Design the carrier for a back-up battery and its circuit board in a robot's base. It hangs on the inside of the rear panel and comes out with it for service.

Datum: the panel's inner face, the middle of its width, and the lower edge of the opening behind it. That opening is 78 wide and 140 high, with corners of radius 9.

- Panel: two 3.4 mm holes, 48 apart, 19 above the edge, for M3 screws from outside.
- Board: 56 deep, 72 wide, centre 81 in from the panel; four 3.2 mm holes, 46 × 62 apart. Its underside lies 13 above the edge, with solder joints below.
- Battery clip: 33 deep, 70 wide, centre 29 in; two M3 screws, 62 apart.

A motor's connector begins 120 mm in. The load is under 200 g, plus the pull of plugs. Build 400 a year.

One bent sheet does the job: a floor for board and battery, and a flange that stands up against the panel. It is steel DC01, 3 mm thick, laser cut, bent once and zinc plated. At that thickness an M3 thread has six turns, so floor and flange are tapped directly and need no nuts.

At the panel the floor is 72 mm wide, which leaves 3 mm on each side of the opening, and lies 5 mm above its edge. At the opening's rounded corners 1.8 mm is left. It runs 113 mm in, 4 mm past the board and 7 mm short of the connector.

Four 4.2 mm holes take self-clinching standoffs, which hold the board 5 mm above the floor, clear of its solder joints. Their centres lie 6 mm from the floor's side edges, as makers ask for this size. A floor 72 mm wide all along leaves only 5 mm, and there the sheet bulges as the standoffs are pressed in, and grips them less. So the floor's inner 64 mm, under the board, are 74 mm wide. On their way through the opening they have 2 mm on each side and 0.9 mm at its rounded corners, but the panel is then loose in the hand and can be lifted a little. The flange rises 19 mm from the underside, with its two threads 5 mm below the top. The bend's inner radius is 3 mm, one sheet thickness, and ends over 6 mm from the clip.

The model, in build123d:

```python
"""Board tray, where it sits in the robot.

The panel's inner face is at x = 171, and the tray runs from it toward -x. The middle of the panel's width is y = 0, the opening's lower edge z = 38.
"""

import math
from typing import NamedTuple
from build123d import *

PITCH = {3: 0.5, 4: 0.7, 5: 0.8, 6: 1, 8: 1.25, 10: 1.5, 12: 1.75}  # ISO 261 coarse threads


class Holes(NamedTuple):
    """Like holes from one face. Depth is signed along the axis; at holds (x, y), or (y, z) for the axis X and (x, z) for Y."""

    name: str
    kind: str  # drill, ream, spot face, countersink, tap, tap through
    d: float
    at: list
    face: float
    depth: float
    axis: str = "Z"
    fine: float = 0

    @property
    def pitch(self):
        return self.fine or PITCH[self.d]

    @property
    def core(self):
        return round(self.d - (0.2 if self.kind == "ream" else self.pitch) + 0.001, 1)

    @property
    def drilled(self):
        return abs(self.depth) + (2.5 * self.pitch if self.kind == "tap" else 1 if self.kind == "ream" else 0)


def both(*points):
    return [(x, side * y) for x, y in points for side in (-1, 1)]


PANEL_X = 171


def shifted(points, origins):
    return [(x + a, y + b) for a, b in origins for x, y in points]


BOARD_X = 90
BOARD_HOLES = both((-23, 31), (23, 31))
STANDOFF = (4.2, 8)
BATTERY_X = 142
BATTERY_SCREWS = both((0, 31))
TRAY_X, TRAY_Z, TRAY_W, TRAY_T, TRAY_TOP, TRAY_SCREWS = 58, 43, 72, 3, 62, [(-24, 57), (24, 57)]  # board and battery come out with the rear panel
TRAY_BOARD_W = 74  # under the board: it puts the standoffs 6 mm from the edges
UP = (Align.CENTER, Align.CENTER, Align.MIN)


def mouths(holes):
    way = math.copysign(1, holes.depth)
    if holes.axis == "X":
        return [Plane((holes.face, y, z), z_dir=(way, 0, 0)) for y, z in holes.at]
    if holes.axis == "Y":
        return [Plane((x, holes.face, z), z_dir=(0, way, 0)) for x, z in holes.at]
    return [Plane((x, y, holes.face), z_dir=(0, 0, way)) for x, y in holes.at]


def drill(*sets):
    for holes in sets:
        with Locations(*mouths(holes)):
            if holes.kind == "countersink":
                Cone(holes.d / 2, holes.d / 2 - abs(holes.depth), abs(holes.depth), align=UP, mode=Mode.SUBTRACT)
            else:
                Cylinder(holes.d / 2, abs(holes.depth), align=UP, mode=Mode.SUBTRACT)
            if holes.kind in ("tap", "ream"):
                Cylinder(holes.core / 2, holes.drilled, align=UP, mode=Mode.SUBTRACT)


STANDOFFS = shifted(BOARD_HOLES, [(BOARD_X, 0)])
BATTERY_TAPS = Holes("battery holder threads", "tap through", 3, shifted(BATTERY_SCREWS, [(BATTERY_X, 0)]), TRAY_Z, TRAY_T)
STANDOFF_HOLES = Holes("standoff holes", "drill", STANDOFF[0], STANDOFFS, TRAY_Z, TRAY_T)
TRAY_TAPS = Holes("flange threads", "tap through", 3, TRAY_SCREWS, PANEL_X, -TRAY_T, "X")

inner, floor = PANEL_X - TRAY_T, TRAY_Z + TRAY_T
with BuildPart() as part:
    with BuildSketch(Plane.XZ) as profile:
        Polygon((TRAY_X, TRAY_Z), (PANEL_X, TRAY_Z), (PANEL_X, TRAY_TOP), (inner, TRAY_TOP), (inner, floor), (TRAY_X, floor), align=None)
        for corner, r in (((inner, floor), TRAY_T), ((PANEL_X, TRAY_Z), 2 * TRAY_T)):
            fillet(profile.vertices().sort_by_distance(corner)[0], r)
    extrude(amount=TRAY_W / 2, both=True)
    with Locations((BOARD_X, 0, TRAY_Z)):
        Box(2 * (BOARD_X - TRAY_X), TRAY_BOARD_W, TRAY_T, align=UP)
    drill(STANDOFF_HOLES, BATTERY_TAPS, TRAY_TAPS)

result = part.part
```
